The rear end of a large air cylinder must be joined to the hub on which it swings. The hub offers a flat 32 mm wide and 170 mm long, parallel to its pin. The cylinder's rear cover, 264 mm square with its corners cut by 22 mm, is centred in front of this flat and may stand up to 25 mm off it. It has four M16 threads, 26 mm deep, on a 200 mm square. The bore is 250 mm, and the thrust of 21 kN presses cover and hub together. Forty a year; the cylinder must come off for service.

The thrust is spread over a 250 mm circle on one side and taken by a 32 mm strip on the other, so the part is a plate in bending. Half the thrust acts about 53 mm from the middle, 37 mm beyond the strip's edge: 10.5 kN × 37 mm = 390 N m. At 20 mm thick and 264 wide the plate sees 22 N/mm² even without help from the cover.

I laser cut it from S355, which can be welded to the hub. The outline repeats the cover's, cut corners included, so nothing sticks out as the cylinder swings. Four 17.5 mm holes on the 200 mm square take M16 bolts from behind, and the cylinder comes off without touching the weld.

CAD program (FreeCAD, mm):

```python
"""Swivel plate."""

import FreeCAD as App
import Part
from FreeCAD import Vector

CLEAR = {4: 4.5, 5: 5.5, 6: 6.6, 8: 9, 10: 11, 12: 13.5, 16: 17.5}
COVER_W = 264
COVER_CORNER = 22
TIE_SPAN = 200
SWIVEL_T = 20


def grid(span_x, span_y):
    return [(x * span_x / 2, y * span_y / 2) for x in (-1, 1) for y in (-1, 1)]


def cover_outline():
    a = COVER_W / 2
    b = a - COVER_CORNER
    points = [(a, -b), (a, b), (b, a), (-b, a), (-a, b), (-a, -b), (-b, -a), (b, -a)]
    points.append(points[0])
    return Part.Face(Part.makePolygon([Vector(x, y, 0) for x, y in points]))


plate = cover_outline().extrude(Vector(0, 0, SWIVEL_T))
holes = [
    Part.makeCylinder(CLEAR[16] / 2, SWIVEL_T + 2, Vector(x, y, -1))
    for x, y in grid(TIE_SPAN, TIE_SPAN)
]
plate = plate.cut(holes)

result = plate
Part.show(result)
```
